Inside a tilting camera head, 21 mm wide, a flat divider must keep a small servo in its open bay and separate it from the camera's circuit board in front. With x across and y up from the tilt axis, the head runs from y −19.5 to 14 with 2.5 mm corners, and M1.6 screws pass through at x ±8, y 11.5 and −17; the servo's face, 15.7 × 18.6 mm, is centred at x 1.15, y −5.3 and lies against the divider. From the front, two screw heads, 3.2 mm across, stand 1.1 mm into it at x ±5.8, y −7.5, and two plugged sockets covering x ±7.5, y 5.8 to 8.8 pass right through; 500 heads are built a year, and the edge stays visible.

A flat divider with a few openings is a laser job, here in 5052 aluminium, anodised because its edge shows as a band round the head.

The screw heads settle the thickness. They reach 1.1 mm in, so a 1 mm sheet would let them press on the servo. At 1.5 mm they stay 0.4 mm away from it. Their holes are 3.8 mm, 0.3 mm clear all round.

The opening for the sockets is 17.4 × 5.2 mm, with room for their solder tails. Its lower edge is at y 4.3, just above the servo's top edge at 4.0, so the plate still covers the servo's face, apart from the two holes for the screw heads. At each side 1.8 mm of plate remains, enough for a piece that is clamped between two flat faces.

The four corner holes are 1.8 mm, so the head's own long screws hold the plate and it needs none itself.

CAD program (FreeCAD, mm):

```python
"""Band plate. Shuts the tilt servo's bay, and parts it from the sensor."""

import FreeCAD as App
import Part
from FreeCAD import Vector

CLEAR = {1.6: 1.8, 2: 2.2, 2.5: 2.7, 3: 3.2}  # clearance hole by thread
HEAD_W, HEAD_TOP, HEAD_BOTTOM, HEAD_CORNER = 21, 14, -19.5, 2.5
HEAD_H, HEAD_MID = HEAD_TOP - HEAD_BOTTOM, (HEAD_TOP + HEAD_BOTTOM) / 2
HEAD_SCREWS = [(x, y) for y in (HEAD_TOP - HEAD_CORNER, HEAD_BOTTOM + HEAD_CORNER) for x in (HEAD_CORNER - HEAD_W / 2, HEAD_W / 2 - HEAD_CORNER)]
BAND_T = 1.5
BAND_OPENING, BAND_OPENING_Y, BAND_HEAD_HOLE = (17.4, 5.2, 1), 6.9, 3.8  # clear of the sockets, their solder tails and the board's screws
SEAT_SCREW_X = 5.8
SENSOR_SCREW_Y = -7.5
SENSOR_SCREWS = [(side * SEAT_SCREW_X, SENSOR_SCREW_Y) for side in (-1, 1)]


def rounded_rectangle(width, height, radius, mid_y):
    x, y = width / 2 - radius, height / 2 - radius
    corners = [(x, y, 0), (-x, y, 90), (-x, -y, 180), (x, -y, 270)]
    arcs = [Part.makeCircle(radius, Vector(cx, mid_y + cy, 0), Vector(0, 0, 1), start, start + 90) for cx, cy, start in corners]
    edges = []
    for arc, following in zip(arcs, arcs[1:] + arcs[:1]):
        edges += [arc, Part.makeLine(arc.Vertexes[-1].Point, following.Vertexes[0].Point)]
    return Part.Face(Part.Wire(edges))


def head_outline():
    return rounded_rectangle(HEAD_W, HEAD_H, HEAD_CORNER, HEAD_MID)


outline = head_outline()
band = outline.extrude(Vector(0, 0, BAND_T))
opening = rounded_rectangle(*BAND_OPENING, BAND_OPENING_Y)
band = band.cut(opening.extrude(Vector(0, 0, BAND_T)))
for x, y in SENSOR_SCREWS:
    band = band.cut(Part.makeCylinder(BAND_HEAD_HOLE / 2, BAND_T + 2, Vector(x, y, -1)))
for x, y in HEAD_SCREWS:
    band = band.cut(Part.makeCylinder(CLEAR[1.6] / 2, BAND_T + 2, Vector(x, y, -1)))

result = band
Part.show(result)
```
